Design the neutral pin of a moulded UK plug (BS 1363) that carries 10 A for hours, behind a 13 A fuse, and is pushed into and pulled out of worn sockets; 30,000 are needed a year. From the plug's pin face, the pin projects 17.7 mm with a section of 6.35 x 4 mm, and the first 9 mm must be covered by an insulating sleeve flush with that section. Behind the face, a PBT carrier is moulded round the pin, 5.3 mm thick there, and beyond it the pin receives a stranded 1.5 mm2 core that arrives across the pin's width, all under a soft moulding that ends 15.8 mm behind the face.

The standard fixes the outside; what is left to design is how the pin carries its sleeve, stays in the plastic and takes the wire. I saw it from brass bar, mill and drill it, and plate it with nickel.

From 9 mm in front of the face to 3 mm behind it, the pin is milled down by 1 mm all round, to 4.35 x 2 mm. The carrier's plastic fills this neck and becomes the flush sleeve, and the shoulders at its ends lock the pin against push and pull. The neck still has 8.7 mm2, so 10 A means 1.1 A/mm2. It is the weak section for a sideways knock, which needs a test.

The tip is chamfered over 1.4 mm to find the socket. Near the other end, a 2 mm cross hole 11.7 mm behind the face takes the core. Only 1.3 mm of brass lies over it, which a punch can indent from the end to crimp the strands.

The model, in CadQuery:

```python
"""Neutral pin."""

import math

import cadquery as cq

PIN_TIP = 1.4
CRIMP_TOP = 14
PIN_HOLE = (2, 11.7)
PINS = {"neutral": dict(size=(6.35, 4), out=17.7, top=CRIMP_TOP, neck=(-9, 3), depth=1)}


def pin(kind):
    p = PINS[kind]
    x, y = p["size"]
    shoulder = PIN_TIP - p["out"]
    inset = 2 * PIN_TIP * math.tan(math.radians(30))
    low, high = p["neck"]

    blade = cq.Workplane("XY", origin=(0, 0, shoulder)).rect(x, y).extrude(p["top"] - shoulder)
    tip = (
        cq.Workplane("XY", origin=(0, 0, -p["out"]))
        .rect(x - inset, y - inset)
        .workplane(offset=PIN_TIP)
        .rect(x, y)
        .loft(ruled=True)
    )
    neck = (
        cq.Workplane("XY", origin=(0, 0, low))
        .rect(20, 20)
        .rect(x - 2 * p["depth"], y - 2 * p["depth"])
        .extrude(high - low)
    )
    return blade.union(tip).cut(neck)


kind = "neutral"

hole = cq.Workplane("YZ", origin=(0, 0, PIN_HOLE[1])).circle(PIN_HOLE[0] / 2).extrude(10, both=True)

result = pin(kind).cut(hole)
```
